Cover the robot's shoulder joint with two equal halves, front and back; we use 240 halves a year. Datum is the point where the arm's swing axis, which runs outward from the body, crosses its roll axis, which runs front to back.

Inside is a bracket whose outer faces lie 29.2 mm ahead of and behind the datum. Each has M3 threads 31 and 76 mm inboard, 40 mm above and below. The bracket ends 20 mm inboard and reaches 49 mm above and below the datum. A 26 mm shaft enters from the body, whose side is 105 mm inboard. A fork sweeps a radius of 37 mm round the roll axis, out to 38 mm front and back.

The upper arm's tongue, 29 mm wide, swings in the middle from hanging to 80 degrees outward. A guard closes the space behind it, 44.5 mm inboard. The upper arm's hard top is 90.5 mm below the datum, and a finger must not be trapped there: keep 25 mm. Only hands and knocks load it. White, seen from close up.

The finger's gap sets the height. I let the cap reach 64 mm above and below the axis, which leaves 26.5 mm over the arm. Because it is as high above as below, the same half fits front and back, and left and right.

Each half is a shell of 2.2 mm with a rounded nose, a crowned cheek, inner bosses and a walled slot. A mould for that would need slides, so at this number I have it sintered in nylon and painted.

The slot is 32 mm wide over both halves, 1.5 mm clear of the tongue on each side. It begins 42 mm inboard and runs right round the nose, so the tongue can swing out. Its inner walls are cut back where the fork sweeps. Four 11 mm bosses reach in to the bracket, and the screws sit deep in 7.5 mm wells on 3 mm of floor. Together the two halves leave a 30 mm hole for the shaft. The outer edges are rounded by 13 mm, kind to a hand.

The part in CadQuery (millimetres):

```python
"""Shoulder cap. One half; the four are alike. The arm's tongue swings in the walled slot round its nose.
x runs outward from the robot's middle, so the brief's datum is at (282, 0, 0); the front is toward -y, and z is up."""

import math
from functools import cache
import cadquery as cq

SHEET = 3.04
SKIN = 2.2
SEAM = 0.25
CLEAR = {2.5: 2.9, 3: 3.4, 4: 4.5, 5: 5.5, 6: 6.6, 10: 11}
LINE = (1, 0.6)
ARM_X = 282
CAP_X, CAP_HALF, CAP_DEPTH, CAP_NOSE, CAP_EDGE, CAP_HEEL, CAP_CROWN = (182, 333), 64, 83, 88, 13, 6, 3
CAP_SLOT, CAP_SCREWS = (240, 16), [(x, z) for x in (206, 251) for z in (-40, 40)]
FORK_SWEEP = 37.5
LARGE_SERVO = dict(nose=19, tail=47, wide=19, half=26, horn=28, proud=4, circle=20, screw=3, idler=5, feet=[(x, y) for x in (27, 41) for y in (-12, 12)])
CLEVIS_END, CLEVIS_HIGH = ARM_X - 20, 49
FORK_PLAY = 0.4
CLEVIS_HALF = LARGE_SERVO["half"] + FORK_PLAY / 2


def block(x0, x1, y0, y1, z0, z1):
    return cq.Workplane("XY").box(x1 - x0, y1 - y0, z1 - z0, centered=False).translate((x0, y0, z0))


def rods(spots, d, a, b):
    """Rods at (x, z) spots, from y = a forward to y = b."""
    return cq.Workplane("XZ", origin=(0, a, 0)).pushPoints(spots).circle(d / 2).extrude(a - b)


@cache
def cap_body(inset=0):
    """Front half of a shoulder cap, about the shoulder's axis: a blunt nose, and a cheek that is crowned along its middle."""
    x0, x1, half = CAP_X[0] + inset, CAP_X[1] - inset, CAP_HALF - inset
    root = CAP_X[1] - CAP_NOSE

    # the crown: two shallow slopes that meet in a 150 mm round
    slope = math.atan2(CAP_CROWN, 70)
    middle = 150 / math.cos(slope) - CAP_DEPTH
    r = 150 - inset
    side = CAP_CROWN - CAP_DEPTH + inset / math.cos(slope)
    y, z = middle - r * math.cos(slope), r * math.sin(slope)
    crown = (
        cq.Workplane("YZ", origin=(170, 0, 0))
        .moveTo(10, -70)
        .lineTo(10, 70)
        .lineTo(side, 70)
        .lineTo(y, z)
        .threePointArc((middle - r, 0), (y, -z))
        .lineTo(side, -70)
        .close()
        .extrude(180)
    )

    def on_rim(e):
        box, c = e.BoundingBox(), e.Center()
        return box.ymax < -70 and c.x > x0 + 1 and (abs(c.z) > 20 or box.xmin > root)

    return (
        cq.Workplane("XZ", origin=(0, inset - SEAM, 0))
        .moveTo(root, half)
        .lineTo(x0, half)
        .lineTo(x0, -half)
        .lineTo(root, -half)
        .ellipseArc(x1 - root, half, -90, 90, sense=1)
        .close()
        .extrude(100)
        .intersect(crown)
        .edges()
        .filter(on_rim)
        .fillet(CAP_EDGE - inset)
        .faces("<X")
        .edges()
        .filter(lambda e: e.Center().y < -10)
        .fillet(CAP_HEEL - inset)
    )


leg, (wide, deep), (end, half) = CLEVIS_HALF + SHEET, LINE, CAP_SLOT

# they leave room for the clevis and the fork
walls = (
    block(end - SKIN, 350, -half - SKIN, -SEAM, -80, 80)
    .intersect(cap_body(1))
    .cut(rods([(ARM_X, 0)], 2 * FORK_SWEEP, 0, -30))
    .cut(block(170, CLEVIS_END + 0.5, -30, 0, -CLEVIS_HIGH - 0.5, CLEVIS_HIGH + 0.5))
)

# along the cheek's crown
line = block(CAP_X[0] + CAP_HEEL + 1, 350, -90, -half - 2 * SKIN, -wide / 2, wide / 2).cut(cap_body(deep))

bosses = rods(CAP_SCREWS, 11, -leg, -CAP_DEPTH).intersect(cap_body(1))

result = (
    cap_body()
    .cut(cap_body(SKIN))
    .union(bosses)
    .union(walls)
    .cut(line)
    .cut(block(end, 350, -half, half, -80, 80).edges("|Z").fillet(2))
    .cut(cq.Workplane("YZ", origin=(170, 0, 0)).circle(30 / 2).extrude(20))
    .cut(rods(CAP_SCREWS, CLEAR[3], -leg, -90))
    .cut(rods(CAP_SCREWS, 7.5, -leg - 3, -90))
)
```
